A drone's flight controller holds motion sensors that rotor vibration would disturb. It therefore rides on a carrier that stands on four rubber dampers. Design the carrier.
- Datum: centre of the controller, x sideways, y lengthways.
- Controller on top: 44 × 70 mm, 60 g, with M3 threads in its base at (±17,±30).
- Dampers below: necks of 5 mm at (±32,±28), made for sheet 2 mm thick. They snap in and are 11 mm across.
- Under the carrier 14 mm are free for screw heads.
- Room: x ±42, y ±40.
- The carrier itself must not flex noticeably. Rotors turn at 38 to 44 turns a second in hover.
- 150 a year.

The carrier has to be stiff, so that only the dampers move. A flat square of 2 mm 6061-T6 does that: it spans 64 mm between dampers and holds a 60 g controller. At 150 a year it is simply laser-cut, then tumbled and anodised.

It measures 76 × 76 mm with 6 mm corners. That leaves 3.5 mm of metal outside the damper holes and 4 mm or less of free room unused at the sides.

The damper holes are 5 mm, the size of the necks. Four 3.4 mm holes take the M3 screws, which come from below, where the 14 mm gap clears their heads. The plate has a 28 mm round opening in its middle and weighs about 27 g.

The part in CadQuery (millimetres):

```python
"""Controller plate."""

import cadquery as cq

CLEAR = {2: 2.4, 3: 3.4, 4: 4.5, 5: 5.5}
SMALL_CORNER = 6
DAMPER_HOLE = 5
FC_BOLTS = (34, 60)
FC_PLATE = (76, 76)
FC_WINDOW = 28
FC_DAMPERS = (64, 56)
THIN_T = 2

result = (
    cq.Workplane("XY")
    .box(*FC_PLATE, THIN_T, centered=(True, True, False))
    .edges("|Z")
    .fillet(SMALL_CORNER)
    .cut(cq.Workplane("XY").rarray(*FC_DAMPERS, 2, 2).circle(DAMPER_HOLE / 2).extrude(THIN_T))
    .cut(cq.Workplane("XY").rarray(*FC_BOLTS, 2, 2).circle(CLEAR[3] / 2).extrude(THIN_T))
    .cut(cq.Workplane("XY").circle(FC_WINDOW / 2).extrude(THIN_T))
)
```
